Two links of a drawing toy meet at the pen. This piece surrounds the pen, is fixed to the lower link and is the pivot for the upper one. It also keeps the two together.

Datum: the pen's axis, with z = 0 at a ledge in the lower link. That link's bore is 12.26 mm at z 0 and 12.53 at its top, z 10.3. A key 2 mm wide and 1.2 high stands in the bore on the ledge, 90 degrees from the clamp screw. The M4 screw comes through the side at z 4.2 and presses directly on the pen.

The upper link's ring begins at z 10.4. Its bore grows from 12.62 to 12.78 mm at z 16.5, where a recess of 14.4 mm opens up to z 18.

Felt pens are 7 to 9 mm across and are pushed in from above by a child. Make 50,000 a year; both links are ABS, and the upper ring turns on this piece in grease.

One thin tube can do all three jobs if it goes in from above, through the upper ring, and is cemented below. I mould it in ABS to match the lower link.

Outside it measures 12.2 mm at the foot and widens by 0.75 degrees a side. That is both the mould's draft and the fit of the two bores, and it leaves the upper ring 0.15 mm of running clearance. The bore starts at 10.2 mm and widens at the same rate, so the wall is 1 mm all the way. A 9 mm pen passes easily.

A flange, 13.6 mm across and 1.2 thick, lies in the recess and keeps the upper link on. It ends 0.2 mm below the ring's top. A chamfer at the mouth guides the pen.

A notch over the key turns the 4.3 mm side hole into line with the clamp screw before the cement sets.

The part in build123d (millimetres):

```python
"""Pen sleeve."""

import math
from build123d import *

DRAFT = 1
FINE_DRAFT = 0.75  # bosses and bores
SHUT_DRAFT = 3  # where the mould's halves shut on each other
PLAY = 0.1  # a side, between pieces that slip together
LINK_H = 6.6
LINK_GAP = 0.5
PEN_BORE, SLEEVE_D, SLEEVE_FLANGE_D, SLEEVE_FLANGE_T = 10.2, 12.2, 13.6, 1.2  # the clamp takes pens of 6.5 to 10, with no loose reducer for the thin ones
CLAMP_Z = 4.2
CLAMP_FACE = 12.8
BOLT_D = 4


def lean(height, draft=DRAFT):
    return abs(height) * math.tan(math.radians(draft))


LEVEL = LINK_H + LINK_GAP
RING_TOP = LINK_H / 2 + 0.5


def taper(d, root, tip, draft=FINE_DRAFT):
    """A round post or hole along z, d across at its tip and wider at its root."""
    plane = Plane((0, 0, root), x_dir=(1, 0, 0), z_dir=(0, 0, tip - root))
    if not draft:
        return Solid.make_cylinder(d / 2, abs(tip - root), plane)
    return Solid.make_cone(d / 2 + lean(tip - root, draft), d / 2, abs(tip - root), plane)


def pad(length, width, root, tip, draft=DRAFT, radius=0):
    """An oblong rib or pocket along z, to size at its root and narrower at its tip."""
    with BuildPart() as block:
        with BuildSketch():
            RectangleRounded(length, width, radius) if radius else Rectangle(length, width)
        extrude(amount=abs(tip - root), taper=draft)
    return block.part.solid().moved(Location((0, 0, root), (0 if tip > root else 180, 0, 0)))


def sleeve_seat(less=0):
    return taper(SLEEVE_D - less, 2 * LEVEL + RING_TOP - SLEEVE_FLANGE_T - 0.2, 0, FINE_DRAFT)


def sleeve_key(more=0):
    """It lines the sleeve's hole up with the thumbscrew."""
    return Pos(0, SLEEVE_D / 2) * pad(2 + 2 * more, 1.4 + 10 * more, 0, 1.2 + more, SHUT_DRAFT)


def clamp_hole():
    return Plane((0, 0, CLAMP_Z), z_dir=(1, 0, 0)) * taper(BOLT_D + 0.3, CLAMP_FACE + 1, PEN_BORE / 2 - 1, FINE_DRAFT)


top = 2 * LEVEL + RING_TOP - 0.2
with BuildPart() as sleeve:
    add([sleeve_seat(), taper(SLEEVE_FLANGE_D, top - SLEEVE_FLANGE_T, top, 0)])
    chamfer(sleeve.edges().sort_by(Axis.Z)[0], 0.3)
    with Locations(Rot(0, 0, 180)):
        add([taper(PEN_BORE, top, 0), taper(PEN_BORE, top, top - 0.7, 45)], mode=Mode.SUBTRACT)
    add([clamp_hole(), sleeve_key(PLAY)], mode=Mode.SUBTRACT)

result = sleeve.part
```
